Needed: 4,000 a year of a plug that closes the oil drain under a pump's crankcase and comes out at each oil change.

- The port faces down. Measured inward from its flat face, it has a 28 mm mouth 1.6 mm deep, then a 20.5 mm bore to 3.5 mm, then an M20 x 1.5 thread to 17 mm.
- An O-ring of 24 mm inside diameter and 2 mm cord lies in the mouth and must be squeezed by the plug.
- The case holds about 0.7 l of warm oil with no pressure beyond its own head.
- The user turns it with an ordinary spanner.
- It sits outdoors, in spray.

There is almost no pressure, so the plug only has to squeeze its O-ring and survive a spanner. I mould it in PA6 with 30 % glass, which stands oil and does not rust.

The hexagon is 30 mm across flats, so its underside covers the 28 mm mouth and shuts the 2 mm ring into 1.6 mm, a 20 % squeeze. The shank is 12 mm long. Its first 3 mm are necked to 17.6 mm, so the thread starts clear of the head; slides in the mould form neck and thread.

A solid plug would sink and warp as it cools. A 14 mm hollow runs up the shank into the head, and a ring-shaped recess runs into the head from its outer face. Walls are then about 2 to 3.8 mm, and 5 mm at the hexagon's corners, with draft on hollow, recess and hexagon.

A recess from the shank's side couldn't be moulded: slides that part sideways would be locked in it, and a core drawn out along the shank would have to cut through them. From the outer face, the recess draws with the hexagon. It is 4 mm deep, 20.8 to 24 mm in diameter at its mouth and narrows inward. That leaves 2.5 mm of head between recess and port, and spray runs out of the recess because the port faces down.

The part in FreeCAD (millimetres):

```python
"""Drain plug, drawn head up, the other way up from its place in the port.

z = 0 is the port's flat face, and the shank runs into the port toward -z.
"""

import math
import FreeCAD as App
import Part
from FreeCAD import Vector

M20_D = 20
CAP_AF = 30
CAP_H = 6.5
PLUG_L = 12
PLUG_HOLLOW = 14
PLUG_NECK = 17.6
PLUG_RELIEF = 3

Z_AXIS = Vector(0, 0, 1)


def slope(degrees):
    return math.tan(math.radians(degrees))


def turn(*corners):
    """Revolves the outline through (diameter, z) corners about z."""
    points = [Vector(d / 2, 0, z) for d, z in corners]
    outline = Part.makePolygon(points + points[:1])
    return Part.Face(outline).revolve(Vector(0, 0, 0), Z_AXIS, 360)


# Hexagon head on z = 0, flats facing +x and -x
# A straight core through the centres of the corner rounds carries
# six drafted flats and six conical corners
round_r = 1.5
top_r = round_r - CAP_H * slope(1)
core_x = CAP_AF / 2 - round_r
corner_r = core_x / math.cos(math.radians(30))
corners = [
    Vector(corner_r * math.cos(math.radians(a)), corner_r * math.sin(math.radians(a)), 0)
    for a in range(30, 390, 60)
]
core = Part.Face(Part.makePolygon(corners + corners[:1])).extrude(Vector(0, 0, CAP_H))

half_side = corner_r / 2
section = Part.makePolygon([
    Vector(core_x, -half_side, 0),
    Vector(core_x + round_r, -half_side, 0),
    Vector(core_x + top_r, -half_side, CAP_H),
    Vector(core_x, -half_side, CAP_H),
    Vector(core_x, -half_side, 0),
])
flat = Part.Face(section).extrude(Vector(0, 2 * half_side, 0))
corner = Part.makeCone(round_r, top_r, CAP_H, corners[0], Z_AXIS, 60)

rim = []
for a in range(0, 360, 60):
    for piece in (flat, corner):
        rim.append(piece.rotated(Vector(0, 0, 0), Z_AXIS, a))
head = core.multiFuse(rim).removeSplitter()

# Shank with a relief groove under the head and a chamfered end
shank = turn(
    (0, 0),
    (PLUG_NECK, 0),
    (PLUG_NECK, -PLUG_RELIEF),
    (M20_D, -PLUG_RELIEF),
    (M20_D, 1 - PLUG_L),
    (M20_D - 2, -PLUG_L),
    (0, -PLUG_L),
)

# Ring-shaped recess in the head's outer face, which draws with the hexagon
recess = turn((20.8, CAP_H), (24, CAP_H), (23.7, 2.5), (21.1, 2.5))

# Flat-bottomed hollow with 1 degree of draft
hollow_end = CAP_H - 3
hollow_tip = PLUG_HOLLOW - 2 * (hollow_end + PLUG_L) * slope(1)
hollow = turn(
    (0, -PLUG_L),
    (PLUG_HOLLOW, -PLUG_L),
    (hollow_tip, hollow_end),
    (0, hollow_end),
)

result = head.fuse(shank).cut(recess).cut(hollow).removeSplitter()
Part.show(result)
```
